This part carries a loose water urn over a gas flame and keeps it centred. It stands on a flat enamelled tray (height zero) that has four pockets, 4.4 mm deep, about 6 mm wide at the floor and flaring to about 17 mm at the top, at 90 degrees on an 85 mm radius; inside 81 mm radius the tray drops into a well. In the well, on the line from the centre to one pocket, stands the spark electrode's guard: two upright prongs 46 mm out from the centre, their tops at 36 mm and 31 mm apart. An arm may pass between them but must not strike them, however the support is turned. The burner's cap is 75 mm across with its top at 24.5 mm, and the urn's flat bottom should lie 14 to 20 mm above it. That bottom has a recess 3 mm deep, of 80 mm radius at the mouth, with a 45 degree wall. Urn, water and teapot weigh up to 94 N and may rock onto two opposite points. The tap's lever pushes sideways with up to 7 N. 20,000 a year.

Flame heat and a steady load suit cast iron, sand cast and enamelled. A ring 11.5 mm high lies on the tray and joins four arms, whose tops at 41 mm put the urn 16.5 mm above the cap. Their tops reach in to 26 mm radius.

If two arms carry everything, each takes 47 N. Placed at the very tip, that acts 34 mm from the section near the leg: 1,600 N mm on 5.3 × 7.6 mm, about 31 MPa, which is low for cast iron.

The arms' outer shoulders have a 17 mm radius. The urn's recess drops over them with 0.5 mm of play and has to climb a slope of 24 to 32 degrees to leave. A 4 mm peg under each arm enters a pocket and holds the support against the sideways push without touching the pocket's floor. One arm then lies between the guard's prongs. At any other turn the pegs stand on the tray and lift the arms by 4 mm: their undersides, 34 mm high over the prongs, rise to 38 mm and pass 2 mm above them.

The arms taper by 1.5 degrees a side for the mould, and no main section is under 4 mm.

The part in CadQuery (millimetres):

```python
"""Pan support."""

import math

import cadquery as cq

SUPPORT_H, ARMS, ARM_T, ARM_DRAFT, ARM_BLEND = 41, 4, 7.2, 1.5, 2.5
PEG_H, PEG_R = 4, 85  # a peg under each arm drops into a pocket of the tray; at any other turn the pegs hold the arms above the electrode's guard
PEG = [(0, 0), (3.4, 0), (3, -PEG_H, 1), (0, -PEG_H)]
SUPPORT_RING = [(83.8, 0), (89.5, 0), (88.9, 11.5, 0.8), (84.4, 11.5, 0.8)]
ARM_UNDER = [(25, 36.5), (65, 33, 6), (67, 0)]
ARM = [(88.2, 0), (86.5, SUPPORT_H, 17), (26, SUPPORT_H, 1.5)] + ARM_UNDER


def section(points):
    """The face inside an outline, with its corners rounded."""
    sketch = cq.Sketch().polygon([p[:2] for p in points + points[:1]])
    for x, y, radius in (p for p in points if len(p) == 3):
        corner = cq.selectors.NearestToPointSelector((x, y, 0))
        sketch = sketch.reset().vertices(corner).fillet(radius)
    return sketch.reset()


def turned(points):
    """That section, revolved about z."""
    return cq.Workplane("XZ").placeSketch(section(points)).revolve(360, (0, 0, 0), (0, 1, 0))


draft_h = SUPPORT_H + 1
foot = ARM_T / 2
head = foot - draft_h * math.tan(math.radians(ARM_DRAFT))
drafted = (
    cq.Workplane("YZ")
    .polyline([(-foot, 0), (foot, 0), (head, draft_h), (-head, draft_h)])
    .close()
    .extrude(100)
)

inside, top = SUPPORT_RING[-1][:2]
blend = [(ARM_T, top - 2), (ARM_T, top - 0.1), (ARM_T / 2 - 0.4, top - 0.1, ARM_BLEND), (ARM_T / 2 - 0.6, top + 4)]  # where the arm meets the ring
blend += [(-y, *rest) for y, *rest in blend[::-1]]

arm = (
    cq.Workplane("XZ")
    .placeSketch(section(ARM))
    .extrude(ARM_T, both=True)
    .intersect(drafted)
    .union(cq.Workplane("YZ").workplane(offset=inside).placeSketch(section(blend)).extrude(3))
)
peg = turned(PEG).translate((PEG_R, 0, 0))

result = turned(SUPPORT_RING)
for i in range(ARMS):
    angle = i * 360 / ARMS
    result = result.union(arm.rotate((0, 0, 0), (0, 0, 1), angle))
    result = result.union(peg.rotate((0, 0, 0), (0, 0, 1), angle))
```
